We need a clamp that holds a seam-tracking sensor to a welding torch and lets the fitter turn it to the right angle before tightening.

It grips an insulating phenolic sleeve of 29.97 mm diameter and 26 mm bore, and closes it on the torch's live stem, which is 25.97 mm across. Datum: the sleeve's axis, at the face of its collar; z runs towards the torch's tip, in mm. The sleeve is 28.8 long, and a live metal nut follows at 29. Keep at least 8 from that nut. The collar is 40 across.

The sensor hangs on a flat plate, 6 thick, whose inner face lies at y = −19. It is fixed by two M5 screws at x = 22 and 38, z = 10, driven from the −y side. Sensor and plate weigh 0.55 kg, with their centre at about x = 38, z = 105. The arm may jerk them at 5 g. Spatter flies here. Build quantity is 2,000 a year.

Turning the sensor about the torch takes 0.55 × 49 × 0.038 = 1 N m at 5 g. One M5 screw pulling 3 kN across a slit bore holds about 2 × 3,000 × 0.15 × 0.013 = 12 N m at the stem, so a single screw does.

The block is milled from 6061-T6 bar, 76 × 38 × 20 mm. Its 38 mm width puts one flat at y = −19 for the plate. At 20 mm thick it stops 9 mm short of the live nut.

The 30 mm bore leaves 4 mm of wall above and below, thin enough to bend as the screw closes the 3 mm slit. The clamp screw stands at x = −21, close behind the bore. It passes a clearance hole in one jaw and threads into the other, so it needs no nut.

The two M5 plate threads are 12 mm deep and end in solid metal beside the bore. The slit is cut last, while the block is still stiff for drilling.

The model, in FreeCAD:

```python
"""Tracker clamp."""

import FreeCAD as App
import Part
from FreeCAD import Vector

LEAD = 0.5  # lead-in chamfer of every seat and spigot
PITCH = {3: 0.5, 4: 0.7, 5: 0.8, 6: 1, 8: 1.25, 10: 1.5, 12: 1.75, 14: 2, 16: 2}
CLEAR = {3: 3.4, 4: 4.5, 5: 5.5, 6: 6.6, 8: 9, 10: 11, 12: 13.5, 14: 15.5, 16: 18}
TRACKER_CLAMP_THICK = 20
SLEEVE_D = 30
UP, DOWN = Vector(0, 0, 1), Vector(0, 0, -1)


def tap_drill(d, depth):
    """Diameter and depth of the hole under a thread."""
    pitch = PITCH[d]
    return round(d - pitch + 0.01, 1), depth + 3 * pitch


def cut_tapped(shape, d, depth, point, direction):
    """Cuts a tapped hole and the deeper hole under its thread."""
    core, deep = tap_drill(d, depth)
    shape = shape.cut(Part.makeCylinder(d / 2, depth, point, direction))
    return shape.cut(Part.makeCylinder(core / 2, deep, point, direction))


TRACKER_CLAMP, TRACKER_CLAMP_MIDDLE, TRACKER_SLIT = (76, 38), (10, 0), 3
TRACKER_CLAMP_SCREW, TRACKER_PLATE_SCREWS = (-21, TRACKER_CLAMP_THICK / 2), [(x, TRACKER_CLAMP_THICK / 2) for x in (22, 38)]

length, width = TRACKER_CLAMP
corner = Vector(TRACKER_CLAMP_MIDDLE[0] - length / 2, TRACKER_CLAMP_MIDDLE[1] - width / 2, 0)
clamp = Part.makeBox(length, width, TRACKER_CLAMP_THICK, corner)
clamp = clamp.makeFillet(3, [e for e in clamp.Edges if e.BoundBox.ZLength > TRACKER_CLAMP_THICK / 2])
clamp = clamp.cut(Part.makeBox(30, TRACKER_SLIT, TRACKER_CLAMP_THICK, Vector(-30, -TRACKER_SLIT / 2, 0)))

# sleeve seat
clamp = clamp.cut(Part.makeCylinder(SLEEVE_D / 2, TRACKER_CLAMP_THICK + 0.5, Vector(0, 0, -0.5), UP))
clamp = clamp.cut(Part.makeCone(SLEEVE_D / 2 + LEAD, SLEEVE_D / 2, LEAD, Vector(0, 0, TRACKER_CLAMP_THICK), DOWN))

# clamp screw
x, z = TRACKER_CLAMP_SCREW
clamp = clamp.cut(Part.makeCylinder(CLEAR[5] / 2, width / 2 - 1.5, Vector(x, -width / 2, z), Vector(0, 1, 0)))

# clamp thread
clamp = cut_tapped(clamp, 5, width / 2 + 0.5, Vector(x, width / 2, z), Vector(0, -1, 0))

# plate screws
for x, z in TRACKER_PLATE_SCREWS:
    clamp = cut_tapped(clamp, 5, 12, Vector(x, -width / 2, z), Vector(0, 1, 0))

result = clamp
Part.show(result)
```
